- Covers a truck's right load wheel down to about 35 above the floor, to keep feet and pallet corners away from it.
- Datum: the wheel's axis, 125 above the floor; sideways from the outer face of the sheet cover on which the guard lies.
- The tyre is 250 across and stands 12 out past the cover. The hub's centre, 76 across, stands 15 out.
- Two posts behind the cover take M10 screws: 190 behind the axis and 97 above it, and 40 behind and 195 above.
- The parking bay leaves 100 outside the cover.
- Load: a person stepping on it, 1 kN; knocks from pallets.
- No screw head may catch on passing loads.
- 200 a year.

The wheel bulges past the cover, so the guard has to bridge it and still be stiff enough to stand on. One piece of 25 mm S235 plate does both, with no pressed shape and so no tool.

A round pocket, 266 across and 17 deep, is milled in its back. It leaves 8 round the tyre, 5 beside it and 2 at the hub, under a skin of 8. The rest keeps its full thickness, including both screw places.

The outline is laser-cut, with a large 195 radius at the upper rear, and runs down across the tyre to 90 below the wheel's axis. The outer edge has a 4 mm chamfer so that pallets slide off.

That leaves 35 above the floor, too little for a shoe; under an edge at 102, a shoe would pass to the tyre. The front edge is level with the tyre's front, 125 ahead of the axis. At 103 ahead, it would leave 22 of the tyre bare.

The truck's right rear scanner sweeps 102 above the floor, and the guard crosses that plane. The scanner's designer is asked to leave the guard out of the protective field: at that height it begins 178 behind the axis and stands 25 out past the cover. Its shadow also has to be allowed for, a strip outside the guard that is 33 wide at the front edge.

The M10 screws are countersunk 0.3 below the face. A 6 mm hole also passes through the plate.

The model, in build123d:

```python
"""Right wheel guard. x runs forward from the truck's rear and y up from the floor, so the wheel's axis is at (1315, 125); z runs outward from the cover's outer face."""

from functools import cache
from build123d import *

GUARD_T, GUARD_EDGE, GUARD_POCKET, GUARD_HOLE = 25, 4, (133, 17), (1150, 164)  # the pocket in its back, by radius and depth, clears the wheel
GUARD_POSTS = [(1125, 222), (1275, 320)]
AXLE_Y = 1315
WHEEL_D = 250
CLEAR = {3: 3.4, 4: 4.5, 5: 5.5, 6: 6.6, 8: 9, 10: 11, 12: 13.5, 16: 17.5, 20: 22}
UP, DOWN, BASE = (0, 0, 1), (0, 0, -1), (Align.CENTER, Align.CENTER, Align.MIN)


def at(point, up=UP, across=None):
    """A place whose z axis points along up."""
    return Plane(origin=tuple(point), x_dir=across, z_dir=up).location


def level(points, z):
    return [(*p, z) for p in points]


def outline(points):
    """A polygon; a third number rounds that corner."""
    with BuildSketch() as sketch:
        Polygon(*[p[:2] for p in points], align=None)
        for p in points:
            if len(p) > 2:
                fillet(sketch.vertices().sort_by_distance((*p[:2], 0))[0], p[2])
    return sketch.sketch


def boss(points, d, height, along=UP, mode=Mode.ADD):
    with Locations(*[at(p, along) for p in points]):
        Cylinder(d / 2, height, align=BASE, mode=mode)


def drill(points, d, depth, along=DOWN):
    boss(points, d, depth, along, Mode.SUBTRACT)


def countersink(points, m, depth, along=DOWN, sunk=0.3):
    mouth = 1.12 * m + sunk
    drill(points, CLEAR[m], depth, along)
    with Locations(*[at(p, along) for p in points]):
        Cone(mouth, CLEAR[m] / 2, mouth - CLEAR[m] / 2, align=BASE, mode=Mode.SUBTRACT)


GUARD = [(1190, 35, 20), (1440, 35, 60), (1440, 170, 70), (1394, 234, 5), (1352, 236, 5), (1344, 388, 8), (1055, 388, 195), (1055, 182, 8), (1098, 152, 20)]  # too low for a shoe to pass under


def guard_blank():
    with BuildPart() as part:
        extrude(outline(GUARD), GUARD_T)
        chamfer(part.faces().sort_by(Axis.Z)[-1].edges(), GUARD_EDGE)
        countersink(level(GUARD_POSTS, GUARD_T), 10, GUARD_T)  # its screws are flush and painted over
        drill([(*GUARD_HOLE, GUARD_T)], 6, GUARD_T)
    return part.part


@cache
def make_right_wheel_guard():
    with BuildPart() as part:
        add(guard_blank())
        drill([(AXLE_Y, WHEEL_D / 2, 0)], 2 * GUARD_POCKET[0], GUARD_POCKET[1], UP)
    return part.part


result = make_right_wheel_guard()
```
